The cover closes the back of a stepper motor over its encoder board and leads two cables round to the motor's side. Depths are measured backward from the motor's rear face.

- Motor: 56.6 mm square, corners recessed to 19 mm from the axis.
- Four M3 threads on a 48 mm circle at 45°, 6 mm deep; two holes, 2.7 × 3 deep, at (8, ±25). It must fit only one way round.
- Board: 45 mm square, 4 to 5.6 deep, its corners notched to 13 mm from the axis. Plugs under it reach 14.7 deep.
- The cores leave the plugs toward +x and turn forward, reaching 37 mm from the axis.
- A cable hood stands level with the rear face on the +x side, 30 wide and 12.2 out from the motor.
- Dusty hall, no load but knocks. Total depth at most 25 mm.
- 1,000 a year.

A deep shell with posts, pegs and a side bay comes out of one two-plate mould, parted at the rim, and 1,000 a year justify the tool. PC-ABS is tough enough for knocks. The wall is 2 mm, with 1° of draft.

At 19 mm deep it leaves 2.3 mm between the plugs and the floor. Four posts, 6.4 mm across at the rim, pass through the board's notches. Their screw heads sink into seats 3.5 mm deep, so an M3 × 20 reaches 4.5 mm into the motor.

Two pegs, both at x = 8, fit the motor's holes only when the bay faces +x.

The bay is 30 mm wide, like the hood. It stands 7 mm out at its foot and slopes to 12.2 mm at the rim, following the cores as they bend forward. The corners taper by 1.5 mm toward the back; the middle of each side stays flat apart from its draft.

The model, in build123d:

```python
"""Encoder cover, back down: its floor's outside lies on z = 0, and its rim meets the motor's rear face at z = 19."""

import math
from build123d import *

LEAD = 0.5  # radius on the corners of the room inside, where the outside has RIB_R
CLEARANCE = {2.5: 2.9, 3: 3.4, 4: 4.5, 5: 5.5, 6: 6.6}  # ISO 273 medium
MOTOR_SIDE = 56.6
RECESS_AT = 19  # walls of the corner recesses, from the axis
RECESS_R = 4.6
RIB_R = 1.2
COVER_H = 19
COVER_WALL = 2
COVER_TAPER = 1.5  # of each side, toward the back
PAD_W = 25  # flat in the middle of each side
PAD_STEP = 0.2
DRAFT = 1
COVER_M = 3
COVER_SCREW_PCD = 48
COVER_SEAT_D, COVER_SEAT = 6.2, 3.5
COVER_POST_D = 6.4
PEG_D, PEG_H = 2.4, 2  # locate the cover, which fits only one way round
PEG_POST_D = 3.6
PEG_X, PEG_Y = 8, 25
BAY_W = 30
BAY_OUT = 12.2  # from the motor's side
BAY_FOOT_OUT, BAY_FOOT_H = 7, 6
BAY_KNEE_H = 13
UP = (Align.CENTER, Align.CENTER, Align.MIN)
DRAFT_SLOPE = math.tan(math.radians(DRAFT))


def ring_of(pcd, count, first=0):
    """Evenly spaced places on a circle, as (x, y)."""
    angles = [math.radians(first + 360 * k / count) for k in range(count)]
    return [(pcd / 2 * math.cos(a), pcd / 2 * math.sin(a)) for a in angles]


COVER_PLACES = ring_of(COVER_SCREW_PCD, 4, 45)
PEG_PLACES = [(PEG_X, PEG_Y), (PEG_X, -PEG_Y)]


def from_above(places, z):
    return [Location((x, y, z)) for x, y in places]


def motor_outline(side=MOTOR_SIDE, recess_at=RECESS_AT, recess_r=RECESS_R, rib_r=RIB_R):
    """The motor's square, with a recess for a screw head in each corner."""
    with BuildSketch() as outline:
        Rectangle(side, side)
        with GridLocations(2 * recess_at + side, 2 * recess_at + side, 2, 2):
            RectangleRounded(side, side, recess_r, mode=Mode.SUBTRACT)
        fillet([v for v in outline.vertices() if max(abs(v.X), abs(v.Y)) > side / 2 - 0.01], rib_r)
    return outline.sketch


def cover_section(z, inset):
    """Outline of the cover at height z, inset by its wall: the corners taper, the flats between them have only their draft."""
    below = COVER_H - z
    side = MOTOR_SIDE - 2 * (PAD_STEP + COVER_TAPER * below / COVER_H + inset)
    lean = below * DRAFT_SLOPE + inset
    corners = motor_outline(side, RECESS_AT - lean, RECESS_R + inset, RIB_R if not inset else LEAD)
    with BuildSketch() as section:
        add(corners)
        Rectangle(PAD_W - 2 * lean, MOTOR_SIDE - 2 * lean)
        Rectangle(MOTOR_SIDE - 2 * lean, PAD_W - 2 * lean)
    return Plane.XY.offset(z) * section.sketch


def bay_section(z, out, inset):
    lean = (COVER_H - z) * DRAFT_SLOPE + inset
    with BuildSketch() as section:
        Rectangle(MOTOR_SIDE / 2 + out - lean, BAY_W - 2 * lean, align=(Align.MIN, Align.CENTER))
    return Plane.XY.offset(z) * section.sketch


def cover_body(inset=0):
    """The cover as a solid or, inset by its wall, the room in it."""
    shell = [cover_section(z, inset) for z in (inset, COVER_H)]
    knee = inset * 0.35  # keeps the wall even on the slope
    bay = [bay_section(z, out, inset) for z, out in ((inset, BAY_FOOT_OUT), (BAY_FOOT_H + knee, BAY_FOOT_OUT), (BAY_KNEE_H + knee, BAY_OUT), (COVER_H, BAY_OUT))]
    with BuildPart() as body:
        loft(shell, ruled=True)
        loft(bay, ruled=True)
    return body.part


outside, room = cover_body(), cover_body(COVER_WALL)
inner_h, seat_top = COVER_H - COVER_WALL, COVER_SEAT + COVER_WALL
with BuildPart() as cover:
    add(outside)
    add(room, mode=Mode.SUBTRACT)
    with Locations(*from_above(COVER_PLACES, COVER_WALL)):
        Cone(COVER_SEAT_D / 2 + 1.3, COVER_SEAT_D / 2 + 1.3 - COVER_SEAT * DRAFT_SLOPE, seat_top - COVER_WALL, align=UP)
        Cone(COVER_POST_D / 2 + inner_h * DRAFT_SLOPE, COVER_POST_D / 2, inner_h, align=UP)
    with Locations(*COVER_PLACES):
        Cone(COVER_SEAT_D / 2, COVER_SEAT_D / 2 - COVER_SEAT * DRAFT_SLOPE, COVER_SEAT, align=UP, mode=Mode.SUBTRACT)
        Cone(CLEARANCE[COVER_M] / 2, CLEARANCE[COVER_M] / 2 + 0.2, COVER_H, align=UP, mode=Mode.SUBTRACT)
    with Locations(*from_above(PEG_PLACES, COVER_WALL)):
        Cone(PEG_POST_D / 2 + inner_h * DRAFT_SLOPE, PEG_POST_D / 2, inner_h, align=UP)
    with Locations(*from_above(PEG_PLACES, COVER_H)):
        Cone(PEG_D / 2, PEG_D / 2 - 0.15, PEG_H, align=UP)

result = cover.part
```
